- Watertight upper half of a pool robot's motor unit; 20,000 a year.
- Datum, mm: x from the middle, y rearward, z up.
- Base: top face z=21, with a 3.5 sealing cord just inside (±126,45.5) (±126,102) (±34,168) (±34,259.5). The cord's channel runs from 0.8 outside that line to 3.8 inside it, between walls up to z=27. Holes 4.6 at (0,38.7) (±58,38.7) (±114,38.7) (±132.8,86) (±105.6,125) (±66.6,153) (±40.8,195) (±40.8,244) (0,266.3). Electronics reach z=48.
- Two wheel motors along x at y=72, z=83: faces x=±121.5, pilots 22×3, M4 threads 35 apart fore-and-aft, 99 long: 42 across for the first 42, then 38.5. Shaft seals 22×7.
- Pump motor, rising rearward at 30°: face centre (0,239,104.5), pilot 22×2, M4 threads 36 apart across, 52 across, 90 long. A pump head sits on its nose.
- Cable socket at (60,117), shoulder z=57: 16 body with flat, M12 neck; plug screws 28 apart across.
- Filter tub above: z=110.7 from y=43 to y=90, falling to 85.2 at y=145, and radius 32.7 round the pump axis. Before y=43 its well reaches down to the robot's floor.
- Robot's floor: underside z=37, open to 3 outside the cord's line, and to x=±138 at the wheel motors.
- 0.03 MPa outside; 0.92 N m per wheel motor.

The seals need bores that stay round and in line, and salt water rules out bare aluminium. Glass-filled PBT is stiff and holds its size when wet. Walls are 3 mm.

- The shape wraps what is inside: a low plinth over the electronics, a 53 mm barrel across for the wheel motors and a sloping tower, 62 mm across, for the pump motor. Barrel and tower pass just under the tub.
- At each barrel end one 22 mm bore, 9.5 mm long, takes 2 mm of the motor's 3 mm pilot and the 7 mm seal. Shaft and seal are thus centred by the same surface. Slides form these ends.
- The nose's three holes lie at 60° to the mould's draw, so they are drilled in a jig and the pilot bore is reamed.
- The foot squeezes the cord by 0.8 mm, or 23%. All 16 screw bosses stand outside it on a flange, so none of them opens a leak. Webs tie them to the wall.
- Ribs inside steady the motors from above.

The model, in CadQuery:

```python
"""Block housing."""

import math
import cadquery as cq

DRAFT = 0.6
SCREW_PILOT = 3.3
SCREW_BOSS = 9
FRONT_R = 104
MODULE = 2
RING_TEETH = 92
GEAR_TEETH = 17
GEAR_CENTRES = MODULE * (RING_TEETH - GEAR_TEETH) / 2
DRIVE_DROP = 21
DRIVE_AXIS = (math.sqrt(GEAR_CENTRES**2 - DRIVE_DROP**2), FRONT_R - DRIVE_DROP)
PUMP_ANGLE = 30
PUMP = cq.Plane(origin=(0, 252, 112), xDir=(-1, 0, 0), normal=(0, math.cos(math.radians(PUMP_ANGLE)), math.sin(math.radians(PUMP_ANGLE))))
NOSE_AT = -11
NOSE_T = 4
BLOCK_WALL, PAN_TOP, FLANGE, PLINTH = 3, 21, 33, 58
BLOCK_X, BARREL_R, TOWER_R = 126, 26.5, 31
BLOCK_PLAN = [(BLOCK_X, 45.5, 7), (BLOCK_X, 102, 12), (34, 168, 30), (34, 259.5, 8)]
FLANGE_W = 11.5
FLANGE_SCREWS = [(0, 38.7), (58, 38.7), (114, 38.7), (132.8, 86), (105.6, 125), (66.6, 153), (40.8, 195), (40.8, 244), (0, 266.3)]
FLANGE_BOSS, CHANNEL_H = 8.2, 6
GASKET_D, GASKET_SQUEEZE = 3.5, 0.8
SEAL_BOSS = 22
DRIVE_FACE = 121.5
DRIVE_PCD = 35
DRIVE_SEAT = 132
PUMP_PCD = 36
MOTOR_HOLE = 4.3
SEAT_D = 10
MOTOR_PILOT = 22
PILOT_PLAY = 0.05
DRIVE_CAN = (38.5, 57)
PUMP_CAN = (52, 90)
NOSE_HOLES = [(0, MOTOR_PILOT), (-PUMP_PCD / 2, MOTOR_HOLE), (PUMP_PCD / 2, MOTOR_HOLE)]  # place and diameter
PUMP_FACE = NOSE_AT - NOSE_T
STEADY_X = 45
STEADY_Y = (160, 180)
SOCKET = (60, 117)
SOCKET_D = 16
SOCKET_SEAT = 57
SOCKET_TOP = 71
PLUG_PITCH = 28
SOCKET_THREAD = 12
SOCKET_FLAT = 6.5
PLUG_SCREWS = [(SOCKET[0] + way * PLUG_PITCH / 2, SOCKET[1]) for way in (-1, 1)]
TOP = cq.Plane.XY()
SIDE = cq.Plane.YZ()  # sketches in (y, z), depth along x


def slope(length, angle=DRAFT):
    return abs(length) * math.tan(math.radians(angle))


def bends(corners):
    """For each corner: its place, the directions in and out, the angle between them, and its radius."""
    points = [cq.Vector(c[0], c[1]) for c in corners]
    for a, b, c, corner in zip(points[-1:] + points[:-1], points, points[1:] + points[:1], corners):
        u, v = (b - a).normalized(), (c - b).normalized()
        yield b, u, v, math.atan2(u.cross(v).z, u.dot(v)), corner[2] if len(corner) > 2 else 0


def grown(corners, grow):
    """The corners (u, v) or (u, v, radius) of a closed outline, moved outward by grow."""
    sense = math.copysign(1, sum(turn for _, _, _, turn, _ in bends(corners)))
    moved = []
    for at, u, v, turn, radius in bends(corners):
        at = at + cq.Vector(u.y + v.y, -u.x - v.x) * (sense * grow / (1 + u.dot(v)))
        moved.append((at.x, at.y, radius and max(radius + grow * math.copysign(1, turn * sense), 0.2)))
    return moved


def outline(corners, grow=0.0, on=TOP, height=0.0):
    """A closed outline of lines and tangent arcs."""
    stops = []
    for (_, u, v, turn, _), (x, y, radius) in zip(bends(corners), grown(corners, grow)):
        at, leg = cq.Vector(x, y), radius * math.tan(abs(turn) / 2)
        stops.append((at - u * leg, at + (v - u).normalized() * (radius / math.cos(turn / 2) - radius), at + v * leg) if radius else (at,))
    path = cq.Workplane(on).workplane(offset=height).moveTo(stops[0][0].x, stops[0][0].y)
    for here, there in zip(stops, stops[1:] + stops[:1]):
        if len(here) > 1:
            path = path.threePointArc(here[1], here[2])
        path = path.lineTo(there[0].x, there[0].y)
    return path.close().val()


def rect(u0, u1, v0, v1, radius=0):
    return [(u0, v0, radius), (u1, v0, radius), (u1, v1, radius), (u0, v1, radius)]


def whole(half):
    """Half an outline, and its mirror image across u = 0."""
    return half + [(-c[0], *c[1:]) for c in reversed(half)]


def both(places):
    """Places, and their mirror images across x = 0."""
    return places + [(-p[0], *p[1:]) for p in places if p[0]]


def pair(solid):
    return [solid, solid.mirror("YZ")]


def group(solids):
    """Several solids on one workplane, to be joined or cut together."""
    return cq.Workplane().newObject(solids)


def prism(corners, start, end, on=TOP, grow=0.0, draft=0.0):
    """An outline extruded from start to end, narrowing by the draft angle (widening, if that is negative)."""
    first = outline(corners, grow, on, start)
    if not draft:
        return cq.Solid.extrudeLinear(first, [], on.zDir * (end - start))
    return cq.Solid.makeLoft([first, outline(corners, grow - slope(end - start, draft), on, end)], True)


def turned(profile, at=(0, 0), on=TOP):
    """An outline of (radius, height) revolved about the plane's normal through a point."""
    solid = cq.Workplane("XZ").polyline(profile).close().revolve(360, (0, 0, 0), (0, 1, 0)).val()
    return solid.moved(cq.Location(on) * cq.Location(cq.Vector(at[0], at[1], 0)))


def post(d, start, end, at=(0, 0), on=TOP, draft=DRAFT):
    """A round boss or core pin, d across at start and narrowing toward end."""
    return turned([(0, start), (d / 2, start), (d / 2 - slope(end - start, draft), end), (0, end)], at, on)


def bore(d, start, end, at=(0, 0), on=TOP, lead=0.0, draft=0.0):
    """A plain hole from its mouth at start, with a lead-in chamfer."""
    way = math.copysign(1, end - start)
    mouth = [(d / 2 + lead, start), (d / 2, start + way * lead)] if lead else [(d / 2, start)]
    return turned([(0, start), *mouth, (d / 2 - slope(end - start, draft), end), (0, end)], at, on)


def block_body(wall=0.0):
    """A low plinth over the board, a barrel across it for the gearmotors and a sloping tower for the pump motor."""
    y, z = DRIVE_AXIS
    barrel = [(y - BARREL_R - 1, 0), (y + BARREL_R + 1, 0), (y + BARREL_R, z + BARREL_R, BARREL_R - 0.1), (y - BARREL_R, z + BARREL_R, BARREL_R - 0.1)]
    tower = whole([(TOWER_R + 2, -110), (TOWER_R, TOWER_R, TOWER_R - 0.5)])
    start = FLANGE if not wall else PAN_TOP
    return (
        cq.Workplane()
        .box(400, 300, PLINTH - wall, centered=(True, False, False))
        .union(prism(barrel, -200, 200, SIDE, -wall))
        .union(prism(tower, -190, NOSE_AT - wall * NOSE_T / BLOCK_WALL, PUMP, -wall))
        .intersect(prism(whole(BLOCK_PLAN), start, 180, grow=slope(FLANGE - start) - wall, draft=DRAFT))
    )


def drive_holes():
    """One bore takes both the gearmotor's pilot and its seal; beside it are the two screw holes."""
    y, z = DRIVE_AXIS
    screws = [bore(MOTOR_HOLE, DRIVE_SEAT, DRIVE_FACE, (y + way * DRIVE_PCD / 2, z), SIDE) for way in (-1, 1)]
    return [bore(MOTOR_PILOT, DRIVE_SEAT, DRIVE_FACE, DRIVE_AXIS, SIDE, 0.5), *screws]


def saddle(plan, foot, top):
    """A rib from foot to top, hollowed to the motor that lies against it."""
    cans = [bore(DRIVE_CAN[0] + PILOT_PLAY, -DRIVE_FACE, DRIVE_FACE, DRIVE_AXIS, SIDE), bore(PUMP_CAN[0] + PILOT_PLAY, PUMP_FACE, PUMP_FACE - PUMP_CAN[1] - 10, on=PUMP)]
    return prism(plan, top, foot, draft=-DRAFT).cut(*cans)


def nearest(at, corners):
    """The point nearest to at on the straight sides between the corners."""
    points = [cq.Vector(c[0], c[1]) for c in corners]
    feet = []
    for a, b in zip(points, points[1:] + points[:1]):
        side = b - a
        feet.append(a + side * min(max((at - a).dot(side) / side.dot(side), 0), 1))
    return min(feet, key=lambda foot: (foot - at).Length)


def flange_web(at):
    """Ties a screw's boss to the wall, over the gasket's channel."""
    at = cq.Vector(at[0], at[1])
    reach = nearest(at, grown(whole(BLOCK_PLAN), -1)) - at
    return prism(rect(0, reach.Length, -1.2, 1.2), FLANGE, PAN_TOP + CHANNEL_H + 0.5, cq.Plane(origin=at, xDir=reach, normal=(0, 0, 1)), draft=DRAFT)


def housing_moulding():
    (y, z), plan, foot = DRIVE_AXIS, whole(BLOCK_PLAN), PAN_TOP + GASKET_D - GASKET_SQUEEZE
    screws = (y - DRIVE_PCD / 2, y + DRIVE_PCD / 2)
    flange = cq.Solid.makeLoft([outline(plan, g, height=FLANGE + h) for h, g in ((0, FLANGE_W), (BLOCK_WALL - 0.2, FLANGE_W), (BLOCK_WALL + 0.1, -1))], True)
    housing = block_body().union(group([flange, prism(plan, FLANGE, foot, grow=0.15, draft=DRAFT)]))

    # Socket collar, seal bosses and screw seats
    ends = [post(MOTOR_PILOT + 2 * BLOCK_WALL, BLOCK_X - 2, DRIVE_SEAT, DRIVE_AXIS, SIDE), *[post(SEAT_D, BLOCK_X - 2.5, DRIVE_SEAT, (at, z), SIDE) for at in screws]]
    collars = [post(SEAL_BOSS, PLINTH - 1, SOCKET_TOP, SOCKET), *[post(SCREW_BOSS, PLINTH - 1, SOCKET_TOP, at) for at in PLUG_SCREWS]]
    housing = housing.union(group(collars + [s for end in ends for s in pair(end)]))

    # The hollow, less the rails that the gearmotors seat on and the ribs that steady all three motors from above
    rails = [s for at in screws for s in pair(prism([(at - 3.2, z - 11), (at + 3.2, z - 11), (at + 3.7, z + 30), (at - 3.7, z + 30)], DRIVE_FACE, BLOCK_X, SIDE))]
    ribs = pair(saddle(rect(STEADY_X - 1, STEADY_X + 1, y - 10, y + 10), z + BARREL_R, z + 12))
    ribs.append(saddle(rect(-1, 1, *STEADY_Y), 120, 85))
    housing = housing.cut(block_body(BLOCK_WALL).cut(group(rails + ribs)))

    bosses = [post(FLANGE_BOSS, FLANGE, PAN_TOP, at) for at in both(FLANGE_SCREWS)]
    webs = [flange_web(at) for at in both(FLANGE_SCREWS)]
    housing = housing.union(group(bosses + webs))

    pilots = [bore(SCREW_PILOT + 0.2, mouth, end, at, lead=0.5, draft=DRAFT) for places, mouth, end in ((both(FLANGE_SCREWS), PAN_TOP, FLANGE), (PLUG_SCREWS, SOCKET_TOP, PLINTH + 1)) for at in places]
    # A flat at the foot of the socket's bore clocks its pins
    key = cq.Workplane(origin=(SOCKET[0], SOCKET[1] + SOCKET_FLAT, SOCKET_SEAT)).box(2 * SOCKET_D, SOCKET_D - SOCKET_FLAT, 3, centered=(True, False, False))
    socket = [bore(SOCKET_D, SOCKET_TOP, SOCKET_SEAT, SOCKET, lead=0.8).cut(key.val()), bore(SOCKET_THREAD + 0.5, SOCKET_SEAT, PLINTH - BLOCK_WALL, SOCKET)]
    return housing.cut(group(pilots + [s for hole in drive_holes() for s in pair(hole)] + socket))


result = housing_moulding().cut(group([bore(d, NOSE_AT + 1, PUMP_FACE - 1, (x, 0), PUMP) for x, d in NOSE_HOLES]))
```
